Flat plates are screwed to both ends of a bought air cylinder, and the screws alone don't place them well enough. This part locates each joint, in pairs 28 mm apart.

From the joint face, the cylinder has a counterbore of 6.5 mm, 4.5 mm deep, with an M5 thread below it. The plate has a reamed 6.5 mm hole right through. One plate is 3 mm thick, the other 4 mm. An M5 screw runs down the middle of each hole, and its head must clamp the plate itself. A plate may shift by 0.05 mm and turn by 0.25 degrees at most. Joints are put together by hand in a damp packhouse gripper. 4,000 a year are needed.

The screw already takes the middle of the hole, so the locator has to be a ring round it. I turn it from 304 stainless tube in one chucking.

The outside is 6.46 mm, which leaves 0.04 mm of play in counterbore and plate alike and still goes in by hand. A plate can then shift by 0.04 mm. Over a half spacing of 14 mm that is 0.16 degrees.

The length is 7 mm: 4.5 mm fill the counterbore and 2.5 mm enter the plate. In the thinner plate the ring ends 0.5 mm below the surface, so the screw's head bears on the plate.

The bore is 5.2 mm, which clears the M5 screw and leaves a wall of 0.63 mm. Both outer edges have 0.3 mm lead-ins.

CAD program (CadQuery, mm):

```python
"""Ring dowel."""

import cadquery as cq

LEAD_IN = 0.3
MOUNT_RECESS_D = 6.5
RING_DOWEL_L, RING_DOWEL_BORE, RING_DOWEL_PLAY = 7, 5.2, 0.04
RING_DOWEL_D = MOUNT_RECESS_D - RING_DOWEL_PLAY

result = (
    cq.Workplane("XY")
    .circle(RING_DOWEL_D / 2)
    .extrude(RING_DOWEL_L)
    .faces("<Z or >Z")
    .edges()
    .chamfer(LEAD_IN)
    .faces(">Z")
    .workplane()
    .hole(RING_DOWEL_BORE)
)
```
